- Job: gives the foot of a crane post a firm hold in a container's thin steel floor.
- Above it: floor plate 8 mm thick, with four 13.5 mm holes at 120 x 180 mm about the post's centre; on that the post's foot plate, 180 x 220 x 12 mm.
- Four M12 x 35 bolts come down from above, tightened to 80 N m. Nobody can reach underneath once the container stands.
- Load: 2.5 kN sideways in any direction and 5 kN down, besides the bolts' own pull.
- Room under the floor: 125 mm from the post's centre to the side rail (across the 120 mm pitch), 122 mm to the door sill (across the 180 mm pitch), 100 mm down.
- Open to road spray from below.
- 60 a year.

The bolts can only be turned from above, so the thread must be fixed under the floor. At 80 N m an M12 bolt pulls about 33 kN. In the 8 mm floor alone that shears the thread at some 160 MPa, more than mild steel stands. The bolt reaches 15 mm below the floor, where the stress is about 86 MPa. I make the pad 20 mm thick, so the full 15 mm is in thread and the tip ends 5 mm inside the pad. The holes run right through, so after painting, and before the container stands, each is closed from below with a plastic plug set in sealant, no more than 4 mm deep, to keep road spray off the thread.

It is 180 x 220 mm, the same as the post's foot, so the floor is clamped between two equal faces. That leaves 12 mm to the sill and 35 mm to the side rail: room for the weld itself, but not for a torch beside the sill, so the pad is welded to the floor plate before that is laid in its frame. S235 welds to the floor without fuss. The outline and the four holes are laser-cut, with 10 mm corners; the M12 threads are tapped after welding, so that heat and spatter can't spoil them, and then the pad is painted with the floor's frame, with the threads plugged against the paint.

CAD program (build123d, mm):

```python
"""Post pad."""

from build123d import *

X, Y, UP = (1, 0, 0), (0, 1, 0), (0, 0, 1)
LEFT, FRONT, DOWN = (-1, 0, 0), (0, -1, 0), (0, 0, -1)
BOTH = (-1, 1)
CUT = Mode.SUBTRACT


def grid(w, h, x=0, y=0):
    """The corners of a hole pattern w by h about (x, y)."""
    return [(x + i * w / 2, y + j * h / 2) for i in BOTH for j in BOTH]


def at(x=0, y=0, z=0, up=UP, along=None):
    """A place whose own z points along up and whose own x along along."""
    return Location(Plane((x, y, z), x_dir=along or (Y if up in (X, LEFT) else X if up in (Y, FRONT, UP, DOWN) else None), z_dir=up))


FLOOR_PAD = (60, 20)
POST_PLATE = (180, 220)
POST_BOLTS = grid(120, 180)


def pegs(points, d, length, way=UP, mode=Mode.ADD):
    with Locations(*[at(*p, up=way) for p in points]):
        Cylinder(d / 2, length, align=(Align.CENTER, Align.CENTER, Align.MIN), mode=mode)


def holes(points, d, depth, way=UP):
    pegs(points, d, depth, way, CUT)


def on(points, z):
    return [(x, y, z) for x, y in points]


def outline(points, radius=0):
    with BuildSketch() as sketch:
        with BuildLine():
            Polyline(*points, close=True)
        make_face()
        if radius:
            fillet(sketch.vertices(), radius)
    return sketch.sketch


def plate(w, h, t, radius=0, x=0, y=0):
    extrude(outline([(x - w / 2, y - h / 2), (x + w / 2, y - h / 2), (x + w / 2, y + h / 2), (x - w / 2, y + h / 2)], radius), amount=t, dir=UP)


with BuildPart() as pad:
    plate(*POST_PLATE, FLOOR_PAD[1], 10)
    holes(on(POST_BOLTS, 0), 12, FLOOR_PAD[1])

result = pad.part
```
